This part ties a carriage to one run of an endless toothed belt, from inside the loop. Datum: the carriage's underside on the belt loop's centreline; x along the belt, y toward the gripped run, z up.

The belt is HTD 3M, 15 mm wide, from z −16 to −1. Between its teeth it lies at y 9.2, its back at 10.35; the other run's teeth reach y −8. A 3 mm steel strap presses on the back, drawn by two M3 screws at x ±4.5, z 1.5. The belt must be gripped in the open, before the carriage is lowered on.

The carriage's plate is 5 mm thick, with a window 23 by 22 centred on y 5, and takes M3 screws from above at x ±18, y 2.5. The web lies 20 mm below it; on the Y axes the rails' bed covers the web and leaves 17.5 mm.

Pull: up to 157 N from the motor, and up to 209 N from the Z axis's brake (2 N m at a pitch radius of 9.55 mm). 1200 a year.

The belt's own teeth should carry the pull, so the clamp has matching gaps: 2 mm wide and 1.2 deep at 3 mm pitch over 48 mm. That engages 16 pitches, and the brake's 209 N comes to about 13 N a tooth. A smooth jaw would rely on friction alone.

I mill it from 6061 flat bar and cut the gaps with a ball cutter. The body is 16 mm high and reaches back to y −4, which leaves 4 mm to the other run.

The strap's screws must pass above the belt, at the level of the carriage's plate. An ear 18 mm wide and 5 high holds their threads and stands in the plate's window. Its top is a heel at y 10.3, just short of the belt's back, so the strap leans on it and squeezes thick and thin belts alike. Between heel and teeth a relief clears the strap. Two M3 threads, 9 deep, take the carriage.

The part in build123d (millimetres):

```python
"""Belt clamp."""

from build123d import *

PITCH = {3: 0.5, 4: 0.7, 5: 0.8, 6: 1.0, 8: 1.25}  # ISO 261 coarse
BELT_PITCH = 3
BRIDGE_TOP = 25
TUNNEL = 20
CLAMP_L, CLAMP_H, CLAMP_BACK, CLAMP_FACE = 48, 16, -4, 9.2
CLAMP_SCREWS, TOOTH_GAP = ((-18, 2.5), (18, 2.5)), (2, 1.2)
CLAMP_EAR, CLAMP_RELIEF, CLAMP_HEEL = (18, BRIDGE_TOP - TUNNEL), (-0.5, 4), 10.3
STRAP_SCREWS = ((-4.5, 1.5), (4.5, 1.5))  # at 0.4 N m they press the strap on the belt with 300 N
UP = (0, 0, 1)
RIGHT = (1, 0, 0)
BACK = (0, 1, 0)
CUT = Mode.SUBTRACT


def facing(way, points, x=None):
    """Places whose z points along way."""
    return [Plane(p, x_dir=x or (BACK if way[0] else RIGHT), z_dir=way).location for p in points]


def level(z, points, way=UP):
    return facing(way, [(*p[:2], z) for p in points])


def block(x0, x1, y0, y1, z0, z1, mode=Mode.ADD):
    with Locations(((x0 + x1) / 2, (y0 + y1) / 2, (z0 + z1) / 2)):
        Box(abs(x1 - x0), abs(y1 - y0), abs(z1 - z0), mode=mode)


def rod(d, z0, z1, places=(Location(),), mode=Mode.ADD):
    with Locations(*[p * Pos(0, 0, (z0 + z1) / 2) for p in places]):
        Cylinder(d / 2, abs(z1 - z0), mode=mode)


def pad(sketch, z0, z1, place=Location(), mode=Mode.ADD):
    """Extrudes a sketch from z0 to z1 of a place."""
    extrude(place * Pos(0, 0, z0) * sketch, amount=z1 - z0, dir=Plane(place).z_dir, mode=mode)


def slot(length, width):
    with BuildSketch() as sketch:
        SlotOverall(length, width)
    return sketch.sketch


def outline(corners, r=0):
    """A sketch through corners (x, y) or (x, y, radius); r rounds those that give no radius."""
    with BuildSketch() as sketch:
        Polygon(*[c[:2] for c in corners], align=None)
        for x, y, radius in [(*c, r)[:3] for c in corners]:
            if radius:
                fillet(sketch.vertices().sort_by_distance((x, y, 0))[0], radius)
    return sketch.sketch


def both_sides(half):
    return [*half, *[(-c[0], *c[1:]) for c in reversed(half)]]


def drill(places, d, depth):
    rod(d, -depth, 0, places, CUT)


def tap(places, m, depth, blind=True):
    drill(places, m, depth)
    if blind:
        drill(places, m - PITCH[m], depth + 2 * PITCH[m])


ALONG_Y = Plane.XZ.location  # a sketch in x and z, extruded along -y


def clamp_grooves():
    return [k * BELT_PITCH - CLAMP_L / 2 for k in range(CLAMP_L // BELT_PITCH + 1)]


def clamp_outline():
    width, height = CLAMP_EAR
    return outline(both_sides([(CLAMP_L / 2, -CLAMP_H), (CLAMP_L / 2, 0), (width / 2, 0, 2.2), (width / 2, height, 1)]))


def strap_screws(v):
    return facing(BACK, [(u, v, w) for u, w in STRAP_SCREWS])


floor = CLAMP_FACE - TOOTH_GAP[1]
with BuildPart() as clamp:
    pad(clamp_outline(), -CLAMP_HEEL, -CLAMP_BACK, ALONG_Y)
    block(-CLAMP_L, CLAMP_L, CLAMP_FACE, CLAMP_HEEL, -CLAMP_H, 0, CUT)
    block(-CLAMP_L, CLAMP_L, floor, CLAMP_HEEL, *CLAMP_RELIEF, CUT)
    for u in clamp_grooves():  # HTD 3M tooth gaps
        pad(slot(2 * TOOTH_GAP[1], TOOTH_GAP[0]), -CLAMP_H, CLAMP_RELIEF[0], Pos(u, CLAMP_FACE) * Rot(0, 0, 90), CUT)
    tap(level(0, CLAMP_SCREWS), 3, 9)
    tap(strap_screws(floor), 3, floor - CLAMP_BACK, blind=False)

result = clamp.part
```
